One of these holds each folding wing of a student robot to its upright front plate, on a vertical 4.17 mm pivot screw 10.2 mm ahead of the plate. From the pivot's foot on the plate, 4.6 mm square holes for No. 8-32 screws and nuts lie 14.15 mm inboard, 12.7 and 25.4 mm above and below; the wing's knuckles and spring fill the pivot for 22.2 mm each way from the middle, and a 2 mm spring leg runs into a hole in the plate 1.5 mm inboard and 12.7 mm off the middle. Open, the wing stands 20° outward from straight ahead and its flat face, 4.5 mm from the pivot's axis, must stop here against up to 2 N m; folded in by 40°, its root edge must stop here 3.2 mm off the plate. The pivot screw is 63.5 mm long with a 6 mm nut, and 4,000 leaves are needed a year.

This is a bracket and two stops in one, so it is moulded in glass-filled nylon. It parts at its back, with two side cores for the pivot's bore.

Two 4 mm ears stand at 24.5 mm each way, 0.3 mm clear of the knuckles. They measure 53 mm over their outer faces, which leaves thread for the nut. Each ear runs on past the pivot as a nose 21 mm high, with a flank sloped at 20° and 4.5 mm from the axis. The open wing lies flat along it instead of on an edge. Each ear takes half of 2 N m; at the 4.4 mm bore, its weakest section, that is about 24 MPa.

The base is 3.2 mm thick, so the folded wing's root edge lands on its face. Four 4.5 mm holes match the plate's. A 4.6 mm notch lets the spring's leg through.

CAD program (CadQuery, mm):

```python
"""Fixed leaf. Two ears carry the pivot; the open wing lies against the flanks of their noses. x points inboard, z ahead from the plate's face, and y along the pivot: up on the robot's right, down on its left."""

from math import cos, radians, sin, tan
import cadquery as cq

SIDES = (-1, 1)
DRAFT = 1
PITCH = 12.7
HALF = PITCH / 2
SCREW_CLEAR = 4.5
FRONT_PLATE = (24, 5)
WING_ANGLE = 20
HINGE_Y, HINGE_STAND = 147.5, 10.2
LEAF_T = 3.2
KNUCKLE_STAND = 7.7
PIVOT_BORE = 4.4
PIVOT_LEAD = 0.4
EAR_T, EAR_STEP, EAR_NOSE, HINGE_DRAFT = 4, 24.5, 10, 0.6
KNUCKLE_GAP = 0.3
LOBE_R = 5
LEAF_SCREWS = [(HINGE_Y - (FRONT_PLATE[0] - 3) * HALF, row * PITCH) for row in (-2, -1, 1, 2)]
SPRING_L = 2 * PITCH
LEG_NOTCH = 4.6
HINGE_HALF = EAR_STEP + EAR_T / 2


def knuckle(profile, middle, thickness, pivot_z):
    """A slice of the profile (x, z), `thickness` wide at the pivot's height, with draft on both cheeks."""
    reach = 30
    lean = tan(radians(HINGE_DRAFT))
    foot, head = thickness / 2 + pivot_z * lean, thickness / 2 - (reach - pivot_z) * lean
    cheeks = (
        cq.Workplane("YZ", origin=(-reach, 0, 0))
        .polyline([(middle - foot, 0), (middle + foot, 0), (middle + head, reach), (middle - head, reach)])
        .close()
        .extrude(2 * reach)
    )
    return profile.intersect(cheeks)


def pivot_bore(pivot_z, half_length):
    """With a lead-in at each end."""
    bore_r, lead_r = PIVOT_BORE / 2, PIVOT_BORE / 2 + PIVOT_LEAD
    end = half_length + KNUCKLE_GAP
    return (
        cq.Workplane("YZ", origin=(0, 0, pivot_z))
        .polyline([
            (-end, 0),
            (-end, lead_r),
            (-half_length, lead_r),
            (-half_length + PIVOT_LEAD, bore_r),
            (half_length - PIVOT_LEAD, bore_r),
            (half_length, lead_r),
            (end, lead_r),
            (end, 0),
        ])
        .close()
        .revolve(360, (0, 0, 0), (1, 0, 0))
    )


reach, a = KNUCKLE_STAND - LEAF_T, radians(WING_ANGLE)
on_flank = lambda along: (reach * cos(a) - along * sin(a), HINGE_STAND + reach * sin(a) + along * cos(a))
shoulder, nose = on_flank(0), on_flank(EAR_NOSE)
ear = (
    cq.Workplane("XZ", origin=(0, HINGE_HALF + PITCH, 0))
    .polyline([(-reach, 0), (shoulder[0] + 0.2, 0), shoulder, nose, (0.5 - reach, nose[1])])
    .close()
    .extrude(2 * (HINGE_HALF + PITCH))
    .edges("|Y and >Z")
    .fillet(2)
)

plate_l = reach + 0.5 + LEAF_SCREWS[0][0] + LOBE_R
plate = (
    cq.Sketch()
    .push([(plate_l / 2 - reach - 0.5, 0)])
    .rect(plate_l, 4 * PITCH + 2 * LOBE_R)
    .reset()
    .vertices()
    .fillet(3)
    .reset()
    .push([(-reach, -SPRING_L / 2)])
    .rect(4 * reach, LEG_NOTCH, mode="s")  # for the spring's leg
    .reset()
    .vertices(cq.selectors.BoxSelector(
        (reach - 0.5, -SPRING_L / 2 - LEG_NOTCH, -1), (reach + 0.5, -SPRING_L / 2 + LEG_NOTCH, 1)
    ))
    .fillet(1)
    .reset()
)
leaf = cq.Workplane("XY").placeSketch(plate).extrude(LEAF_T, taper=DRAFT)
for s in SIDES:
    leaf = leaf.union(knuckle(ear, s * EAR_STEP, EAR_T, HINGE_STAND))
screw_holes = cq.Workplane("XY", origin=(0, 0, -1)).pushPoints(LEAF_SCREWS).circle(SCREW_CLEAR / 2).extrude(LEAF_T + 2)
leaf = leaf.cut(screw_holes).cut(pivot_bore(HINGE_STAND, HINGE_HALF))

result = leaf
```
